- Datum: the cover's open mouth, z = 0, rearward positive, on the motor's axis; +y is the lead side.
- Job: encloses a servo motor's encoder against dust, splashes and knocks in the post, and holds its lead.
- Inside: encoder 44 mm across to z = 32.5, a connector 17 mm wide to z = 37, and a foot reaching x = ±28 at z = 9.
- Bracket: four 5.2 mm bosses with M3 threads, on a 64 mm circle at 45°, rise 1.5 mm past the mouth. They centre and stop the cover. A gasket land 3 mm wide narrows to 1.5 mm where it passes inside them; its inner edge is there 27.9 mm from the axis.
- Lead: M16 × 1.5 gland with 8 mm of thread and a 19 mm washer, pointing along +y at z = 30.8. The motor's 11 N may hang from it.
- Room: 65 mm square except on the lead side; 54 mm long.
- Boards inside reach 95 °C. 20,000 a year.

A deep, thin box that must shed heat and hold a threaded gland suits die casting in A380. The box draws off along the axis; only the gland's boss, square to it, needs a slide.

At 42 mm long with a 2.5 mm end wall, it leaves 2.5 mm behind the connector. The outside has 2.5 degrees of draft and the inside 2, so the side walls go only from 3 mm at the mouth to about 2.7 mm.

The wall alone is too thin for the gland, so a raised pad and a 20.5 mm boss bring its seat to 37 mm from the axis. That gives 6.8 mm of the gland's thread a hold; the rest lies in the washer.

The room's corners bend inward to keep the four long screws outside the seal. At the mouth each screw hole opens into a 5.6 mm recess, 1.5 mm deep, that fits over a boss. Notches 4 mm deep at the far end sink the heads.

CAD program (CadQuery, mm):

```python
"""Cover."""

from math import hypot, radians, tan
import cadquery as cq

cast_fillet, root_fillet = 1, 0.5
inner_draft = 3
m3_clear = 3.4
frame = 65
flange_t = 5.5
housing_len = 67
block_h = 63
bracket_at = flange_t + housing_len
bracket_t = 7
bracket_flat = 39
rim, lobe_w = 3, 8.2  # the sealing land of bracket, gasket and cover, which runs inside the screws
cover_circle = 64
cover_boss_d, cover_pilot, pilot_play = 5.2, 1.5, 0.4  # the bosses centre gasket and cover, and the cover stops on them
gasket_at = bracket_at + bracket_t
gasket_gap = 1.2
cover_at, cover_len = gasket_at + gasket_gap, 42
cover_flat, cover_corner_r, cover_draft, cover_edge_r = 43, 6, 2.5, 1.5
cover_wall, room_draft = 2.5, 2
cover_hole, cover_hole_waist = 3.8, 2.3  # cored from both ends, then drilled through
pad_w, pad_top, pad_slope, pad_r = 27.4, 35.5, 1, 1
notch_w, notch_depth = 7.2, 4
signal_gland_at = 111.5
gland_boss_d, gland_boss_top = 20.5, 37
gland_thread = 16


def lean(depth, angle):
    return depth * tan(radians(angle))


def octagon(across, flat, radius):
    """A square with its corners cut so that each side keeps the length flat."""
    return (
        cq.Sketch()
        .rect(across, across)
        .vertices().chamfer((across - flat) / 2)
        .reset()
        .vertices().fillet(radius)
        .reset()
    )


def room_mouth():
    """The inner edge of the sealing land. A lobe at each corner keeps the cover's screw outside the seal."""
    return (
        cq.Sketch()
        .rect(frame - 2 * rim, frame - 2 * rim)
        .vertices().chamfer((frame - bracket_flat) / 2 - rim + lean(rim, 22.5))
        .reset()
        .parray(cover_circle / 2 + lobe_w / 2, 45, 360, 4)
        .rect(2 * lobe_w, lobe_w, mode="s")
        .reset()
        .vertices().fillet(2 * cast_fillet)
        .reset()
    )


gland_boss_z = signal_gland_at - cover_at
notch_floor = cover_len - notch_depth


def cover_room():
    depth = cover_len - cover_wall
    mouth = room_mouth().wires().val()
    end = mouth.offset2D(-lean(depth, room_draft))[0].moved(cq.Location((0, 0, depth)))
    room = cq.Workplane(obj=cq.Solid.makeLoft([mouth, end], True))
    return room.faces(">Z").edges().fillet(root_fillet)


def pad_section(width, top, z):
    section = cq.Sketch().rect(width, 10).vertices().fillet(pad_r).reset()
    return section.moved(cq.Location((0, top - 5, z)))


def cover_casting():
    pad_narrowing, pilot_r = 2 * lean(cover_len, cover_draft), (cover_boss_d + pilot_play) / 2
    pad = (
        cq.Workplane("XY")
        .placeSketch(
            pad_section(pad_w, pad_top, 0),
            pad_section(pad_w - pad_narrowing, pad_top - lean(cover_len, pad_slope), cover_len),
        )
        .loft()
    )
    screw_hole = (
        cq.Workplane("XZ")
        .polyline([
            (0, 0), (pilot_r, 0), (pilot_r - lean(cover_pilot, room_draft), cover_pilot), (cover_hole / 2, cover_pilot),
            (cover_hole_waist / 2, notch_floor / 2), (cover_hole / 2, notch_floor), (0, notch_floor),
        ])
        .close()
        .revolve(360, (0, 0, 0), (0, 1, 0))
        .val()
    )
    notches = (
        cq.Workplane("XY", origin=(0, 0, notch_floor))
        .polarArray(cover_circle / 2 + notch_w / 2, 45, 360, 4)
        .slot2D(2 * notch_w, notch_w)
        .extrude(notch_depth + 1, taper=-inner_draft)
    )
    gland_boss = cq.Solid.makeCone(
        gland_boss_d / 2 + lean(4, inner_draft), gland_boss_d / 2, 4,
        cq.Vector(0, gland_boss_top - 4, gland_boss_z), cq.Vector(0, 1, 0),
    )

    casting = (
        cq.Workplane("XY")
        .placeSketch(octagon(frame, cover_flat, cover_corner_r))
        .extrude(cover_len, taper=cover_draft)
        .faces(">Z").edges().fillet(cover_edge_r)
        .union(pad)
    )
    # the two flanks where the pad meets the side of the cover
    flanks = cq.selectors.BoxSelector(
        (-pad_w / 2, frame / 2 - 2, cover_len / 4), (pad_w / 2, frame / 2, cover_len * 3 / 4)
    )
    casting = casting.edges(flanks).fillet(0.8).cut(cover_room()).cut(notches)

    # the round inner ends of the notch floors
    casting = casting.edges().filter(
        lambda e: abs(e.Center().z - notch_floor) < 0.01 and hypot(e.Center().x, e.Center().y) < cover_circle / 2
    ).fillet(root_fillet)
    return (
        casting
        .copyWorkplane(cq.Workplane("XY"))
        .polarArray(cover_circle / 2, 45, 360, 4)
        .cutEach(lambda loc: screw_hole.moved(loc), True)
        .union(gland_boss)
    )


gland_plane = cq.Plane(origin=(0, gland_boss_top, gland_boss_z), xDir=(1, 0, 0), normal=(0, 1, 0))

cover = (
    cover_casting()
    .copyWorkplane(cq.Workplane("XY", origin=(0, 0, cover_len)))
    .polarArray(cover_circle / 2, 45, 360, 4)
    .hole(m3_clear)
    .copyWorkplane(cq.Workplane(gland_plane))
    .pushPoints([(0, 0)])
    .hole(gland_thread, block_h / 4)
)

result = cover
```
